Seen from the front, this piece frames six RJ45 sockets in a rack panel, and it also anchors the two screws that hold the module from behind. Taking the painted frame's front face as datum, the frame is 1.7 mm thick and has a window of 96.8 x 21.2 mm; 6.6 mm half-round notches are centred on its ends, and another notch reaches 12.6 mm above the middle. The socket block, 90.2 x 16.6 mm, comes through from behind, and its struts cross the window flush with the frame's back. A circuit board lies 14.6 mm behind the datum. Thread-forming screws of 2.9 mm stand 9.4 mm forward out of it at ±48.5 mm, inside sleeves of 6.4 mm bore, and each pulls with up to 90 N. Bezels sit side by side at 111 mm pitch, indoors, in flame class V0; 200,000 a year.

ABS V0, injection moulded, gives plate, collar and bosses in one shot. The plate is 107.5 x 26.5 x 2 mm, so it laps the frame all round: 1.95 mm past the end notches and 0.65 mm past the upper one.

The bosses, 6.1 mm thick at the plate, centre it in the 6.6 mm end notches with 0.25 mm of play a side. A collar of 96.2 x 20.6 mm fills the window behind the plate and has 0.3 mm a side, so the bosses touch first. The collar is only 1.3 mm high, which keeps it 0.4 mm clear of the struts. The opening leaves 0.2 mm round the socket block.

The bosses are 13.8 mm long and end 0.8 mm short of the board, so the screws always close on the frame. That leaves 8.6 mm of screw in the boss, 6.3 of it with full thread: 90 / (π × 2.9 × 6.3) = 1.6 MPa. Each boss tapers from 6.1 to 5.8 mm and its pilot from 2.1 to 2.35 mm, so both leave the mould freely.

CAD program (FreeCAD, mm):

```python
"""Bezel. Face plate with a collar for the window and two screw bosses; z = 0 lies on the frame's face."""

from math import radians, tan

import FreeCAD as App
import Part
from FreeCAD import Vector

DRAFT = 0.5  # of the mouldings' tall walls
FIT = 0.2
SHEET = 1.5
SCREW_PITCH = 97
WINDOW_R = 1
BOARD_T = 1.6
BOARD_BACK = 14.5  # the board's rear face, from the back of the frame
BOARD_FRONT = BOARD_BACK - BOARD_T
BEZEL, BEZEL_T, BEZEL_R, BEZEL_EDGE = (107.5, 26.5), 2, 1, 0.8
COLLAR, COLLAR_H, COLLAR_WALL = (96.2, 20.6), 1.3, 1.6
BOSS_D, PILOT_D, PILOT_FLOOR = (5.8, 6.1), (2.35, 2.1), 0.5  # at the board, at the plate
BOSS_GAP = 0.6  # the bosses stop short of the board, so that the screws always close on the frame
JACK = (90.2, 16.6)


def row(count, pitch):
    """Evenly spaced places about zero."""
    return [(i - (count - 1) / 2) * pitch for i in range(count)]


SCREW_X = row(2, SCREW_PITCH)


def rectangle(width, height, z):
    """Closed rectangular wire about the z axis."""
    x, y = width / 2, height / 2
    corners = [(-x, -y), (x, -y), (x, y), (-x, y), (-x, -y)]
    return Part.makePolygon([Vector(px, py, z) for px, py in corners])


def rounded_rectangle(width, height, radius, z):
    """Closed rectangular wire about the z axis, with rounded corners."""
    x, y = width / 2 - radius, height / 2 - radius
    centres = [(x, y), (-x, y), (-x, -y), (x, -y)]
    arcs = [
        Part.makeCircle(radius, Vector(cx, cy, z), Vector(0, 0, 1), 90 * i, 90 * (i + 1))
        for i, (cx, cy) in enumerate(centres)
    ]
    edges = []
    for i, arc in enumerate(arcs):
        following = arcs[(i + 1) % 4]
        start = arc.valueAt(arc.LastParameter)
        end = following.valueAt(following.FirstParameter)
        edges += [arc, Part.makeLine(start, end)]
    return Part.Wire(edges)


def centred(width, height, tip, root):
    """Rectangular prism, true to size at z = tip and widening by the draft down to z = root."""
    grow = 2 * (tip - root) * tan(radians(DRAFT))
    return Part.makeLoft(
        [rectangle(width + grow, height + grow, root), rectangle(width, height, tip)], True, True
    )


def rounded(width, height, radius, thickness):
    """Plate with rounded corners, narrowing by the draft from z = 0 upward."""
    inset = thickness * tan(radians(DRAFT))
    bottom = rounded_rectangle(width, height, radius, 0)
    top = rounded_rectangle(width - 2 * inset, height - 2 * inset, radius - inset, thickness)
    return Part.makeLoft([bottom, top], True, True)


def bezel_opening():
    """The way for the jack housing through plate and collar."""
    return centred(JACK[0] + 2 * FIT, JACK[1] + 2 * FIT, BEZEL_T, -COLLAR_H)


boss_l = SHEET + BOARD_FRONT - BOSS_GAP


def cones(diameters, length):
    """Upright cones at the screws, from the free end of the bosses."""
    return [
        Part.makeCone(diameters[0] / 2, diameters[1] / 2, length, Vector(x, 0, -boss_l))
        for x in SCREW_X
    ]


plate = rounded(*BEZEL, BEZEL_R, BEZEL_T)
top_edges = [e for e in plate.Edges if e.BoundBox.ZMin > BEZEL_T - 0.1]
plate = plate.makeChamfer(BEZEL_EDGE, top_edges)
collar = rounded(*COLLAR, WINDOW_R, COLLAR_H).mirror(Vector(0, 0, 0), Vector(0, 0, 1))

bezel = (
    plate.fuse(collar)
    .cut(centred(COLLAR[0] - 2 * COLLAR_WALL, COLLAR[1] - 2 * COLLAR_WALL, 0, -COLLAR_H))
    .fuse(cones(BOSS_D, boss_l))
    .cut(cones(PILOT_D, boss_l - PILOT_FLOOR))
    .cut(bezel_opening())
    .removeSplitter()
)

result = bezel
Part.show(result)
```
